In a robot arm's worm drive, the wheel is clamped between two linings so that it can slip. This part passes the spring's force to the second lining and takes half the slip torque to the hub. Heights are from the wheel's middle, along its axis.

- Lining: 43 x 25.2, its face at 6.
- Disc spring: 50 outside, bearing on this part near its rim, with its foot at 9. Force 6 kN, up to 9 when reset.
- Hub: 25 mm, with two opposite radial pins, 2.5 thick, standing out 2 mm, their axis at 7.5.
- The part must follow the lining as it wears.
- Torque through the part: up to 15 N m.
- The worm, 21 across, crosses at height 0, 33 from the hub's axis, and must not be touched.
- It runs in grease. Ten a year are needed.

The difficulty is that the spring presses near a diameter of 50 while the lining supports only up to 43. The disc is twisted like a saucer. With 6 kN and even pressure on the lining, I estimate about 590 MPa at the inner edge of a 3 mm ring. Plain C45 would yield, so I turn it from quenched and tempered 42CrMo4. Under load the pressure moves outward and eases this; 9 kN is still to be tested.

Friction face and bore are turned in one chucking, so the lining bears evenly. The bore is 25.1, and two broached ways, 2.6 wide, run through the full thickness. The disc slides along the pins as the lining wears. At 15 N m each pin carries about 560 N.

The rim can't be a plain cylinder: at height 6 the worm comes within 24.4 mm of the axis, and the rim's radius is 25. So the edge slopes from 43 to 50 mm over the first 1.8 mm of height, and passes the worm by about 0.7 mm.

The model, in CadQuery:

```python
"""Slip disc."""

import cadquery as cq

BEARINGS = {6002: (15, 32, 9), 7901: (12, 24, 6), 696: (6, 15, 5), 6804: (20, 32, 7), 6805: (25, 37, 7)}
WHEEL_FACE = 11
SLIP_FACE = 43
SLIP_DISC_T = 3
SLIP_PIN = (2.5, 6)
SLIP_LINING = (25.2, SLIP_FACE, 0.5)
DISC_SPRING = (25.4, 50, 2.5)

HUB_JOURNAL = BEARINGS[6805][0]
DISC_FROM = WHEEL_FACE / 2 + SLIP_LINING[2]
DISC_TO = DISC_FROM + SLIP_DISC_T
SLIP_PIN_PROUD = 2
DISC_OUTSIDE = [(SLIP_FACE, DISC_FROM), (DISC_SPRING[1], DISC_TO - 1.2), (DISC_SPRING[1], DISC_TO)]  # it slopes clear of the worm
DISC_BORE, DISC_WAY, DISC_WAY_TO = HUB_JOURNAL + 0.1, SLIP_PIN[0] + 0.1, HUB_JOURNAL / 2 + SLIP_PIN_PROUD + 0.5

profile = [(DISC_BORE, DISC_FROM), *DISC_OUTSIDE, (DISC_BORE, DISC_TO)]
disc = (
    cq.Workplane("XZ")
    .polyline([(d / 2, z) for d, z in profile])
    .close()
    .revolve(360, (0, 0), (0, 1))
)
way = cq.Workplane("XY", origin=(0, 0, DISC_FROM)).rect(2 * DISC_WAY_TO, DISC_WAY).extrude(SLIP_DISC_T)

result = disc.cut(way)
```
